A cat toy rolls because a rigid lever at the root of its tail catches on the floor. The cat also chews this lever, so it must be safe to gnaw.

Datum in mm: the rim of the cup that holds it, on the lever's own line.

- Cup: bore 11.5, depth 10.3, outside 14.5. The part must sit in it without rocking.
- The line leans 65° from the toy's roll axis and meets it 27 before the rim. The floor is 27 from that axis.
- The lever must reach well past floor level, yet end within 30 of the rim.
- A 6 mm rope runs freely through it, is threaded from the cup's end, and ends in a knot about 12 across against the outer face.
- Load: 50 N at the outer end, from any side.
- Number needed: 100,000 a year.

Cats like to gnaw wood, and spruce is light and turns quickly: one chucking faces, tenons, drills and parts the piece. The lathe can't cut the seven flakes, 0.25 mm deep, in the body's side: they are only for looks, and are pressed in afterwards or left out. Whether it splinters under teeth has to be tested.

The tenon is 11.58 mm across, a press of 0.08 mm in the cup. At 10 mm long it stops 0.3 mm short of the bottom, so the shoulder of the 13 mm body always seats on the rim.

From the rim the stick runs 25 mm, so its end lies 52 x sin 65° = 47 mm from the roll axis, 20 mm past floor level.

Pushed sideways with 50 N at the end, the tenon bends with 50 x 25 = 1,250 N mm. With the rope hole its section is 137 mm³, so the stress is 9 MPa, low for spruce along the grain.

The 6.5 mm hole lets the rope run free and has a 1 mm lead-in at the tenon. The last 7 mm are peeled to 12.6 mm, and the end face still backs the knot.

The part in CadQuery (millimetres):

```python
"""Chew stick. z = 0 is the tenon's inner end, z points outward, and the cup's rim lies at z = 10."""

import math
import cadquery as cq

CUP_BORE = 11.5
STICK_PRESS = 0.08
TENON_L = 10
STICK_D, STICK_L, STICK_PEEL_D, STICK_PEEL_L, STICK_EDGE = 13, 35, 12.6, 7, 0.5
TENON_D = CUP_BORE + STICK_PRESS
FLAKES, FLAKE_DEPTH = ((268, 13, 5, 2.8), (327, 19.5, 7, 2), (232, 14, 17, 2.4), (252, 18, 8, 0.8), (282, 19.5, 4, 1.2), (60, 14, 7, 2.4), (150, 16, 6, 2)), 0.25
ROPE_HOLE = 6.5
ROPE_LEAD_IN = 1


def sin(degrees):
    return math.sin(math.radians(degrees))


def cos(degrees):
    return math.cos(math.radians(degrees))


def turned(*points):
    """A solid of revolution about z, from the corners (radius, z) of its section."""
    return cq.Workplane("XZ").polyline(points).close().revolve(360, (0, 0, 0), (0, 1, 0))


bark, tenon, peel, hole, bare = STICK_D / 2, TENON_D / 2, STICK_PEEL_D / 2, ROPE_HOLE / 2, STICK_L - STICK_PEEL_L
stick = turned((hole + ROPE_LEAD_IN, 0), (tenon - STICK_EDGE, 0), (tenon, STICK_EDGE), (tenon, TENON_L), (bark, TENON_L), (bark, bare), (peel, bare + 1),
               (peel, STICK_L - STICK_EDGE), (peel - STICK_EDGE, STICK_L), (hole, STICK_L), (hole, ROPE_LEAD_IN))
core = cq.Workplane("XY").circle(bark - FLAKE_DEPTH).extrude(STICK_L)
for angle, back, long, wide in FLAKES:
    flake = (
        cq.Workplane(cq.Plane(origin=(0, 0, STICK_L - back), xDir=(0, 0, 1), normal=(cos(angle), sin(angle), 0)))
        .polyline([(long / 2, 0), (long / 5, wide / 2), (-long / 2, wide / 4), (-long / 3, -wide / 2), (long / 8, -wide / 3)])
        .close()
        .extrude(STICK_D)
        .cut(core)
    )
    stick = stick.cut(flake)

result = stick
```
